Beside two joints of a robot arm, the cable bundle passes an open window in a casting. It must be tied down there, so that the joint's motion does not pull at the wires further on.

Requirements, with the datum midway between two M5 threads:

1. The threads are 76 mm apart, on flat pads on either side of a window 63 mm wide.
2. The bundle is about 19 mm thick. It runs square to the line of the threads, toward the joint, over the part's outer face.
3. The tie sits 27 mm from the datum at one joint and 33 mm at the other, on the joint's side. It must not slide off the end.
4. At least 2 mm is free underneath for the strap.
5. A fitter may pull the bundle away from the casting with 30 N.
6. Yearly need: 3,000. The place is dry and under a cover.

One flat T-shaped plate serves both joints. A bar bridges the window from screw to screw, and a tongue reaches from its middle toward the joint. Everything lies in one plane, so it is laser cut from 2 mm DC01 without a bend. Tumbling takes the sharp edges off before zinc plating, because straps and wires lie on them.

The bar is 15 mm wide with round ends and has 5.5 mm holes. The tongue is 14 mm wide and ends 46.5 mm from the screw line, which covers both tie positions. Its last 5 mm widen to 20 mm, and this head stops a tie from sliding off.

With the tie at 33 mm, a 30 N pull acts 25.5 mm from the bar's edge. That is 0.77 N m on 14 × 2² / 6 = 9.3 mm³, or 82 MPa, which mild sheet carries without bending.

The part in build123d (millimetres):

```python
"""Tie plate 60. A bridge over the casting's window, with a tongue that the cable bundle is tied to.

The origin is the middle of the window, on the pads' level. The brief's datum is at x = -23;
the joint lies toward -x, and the bundle runs over the face at z = 2.
"""

from collections import namedtuple
from build123d import *

Thread = namedtuple("Thread", "pitch clear head key")
METRIC = {3: Thread(0.5, 3.4, 5.5, 2.5), 4: Thread(0.7, 4.5, 7, 3), 5: Thread(0.8, 5.5, 8.5, 4), 6: Thread(1, 6.6, 10, 5)}
Plate = namedtuple("Plate", "t half slots_x slots_y m")
PLATES = {80: Plate(6, [(-31, 53, 9), (-14, 53, 9), (32, 32, 8)], (-30, -14), 53, 5),
          60: Plate(5, [(-24, 38, 7.5), (2, 38, 7.5), (24, 24, 6)], (-23, 1), 38, 5),
          40: Plate(4, [(-15, 28, 6.5), (15, 28, 6.5)], (-12, 12), 28, 4)}
TIE_T = 2
TIE_TONGUES = {60: (44, 14), 40: (-46, 10)}  # length toward the joint, and width


def spun(profile, radii=()):
    """A profile (r, z) turned about z; radii: (index of a corner, its radius)."""
    with BuildPart() as body:
        with BuildSketch(Plane.XZ) as sketch:
            Polygon(*profile, align=None)
            for k, r in radii:
                fillet(sketch.vertices().sort_by_distance((*profile[k], 0))[0], r)
        revolve(axis=Axis.Z)
    return body.part


def disc(d, z0, z1, bore=0.0):
    return spun([(bore / 2, z0), (d / 2, z0), (d / 2, z1), (bore / 2, z1)])


def cut_at(face, points, body):
    add([face * Pos(*p) * body for p in points], mode=Mode.SUBTRACT)


def drill(face, points, d, depth, above=1.0):
    cut_at(face, points, disc(d, -depth, above))


def slots(size):
    return [(x, s * PLATES[size].slots_y) for x in PLATES[size].slots_x for s in (1, -1)]


size = 60

spec, (length, width) = PLATES[size], TIE_TONGUES[size]
with BuildPart() as sheet:
    with BuildSketch():
        with Locations((spec.slots_x[0], 0)):
            SlotCenterToCenter(2 * spec.slots_y, 3 * spec.m, rotation=90)
        with Locations((spec.slots_x[0] - length / 2, 0)):
            Rectangle(abs(length), width)
        with Locations((spec.slots_x[0] - length, 0)):
            RectangleRounded(5, width + 6, 1.5)
    extrude(amount=TIE_T)
    drill(Pos(0, 0, TIE_T), slots(size)[:2], METRIC[spec.m].clear, TIE_T)

result = sheet.part
```
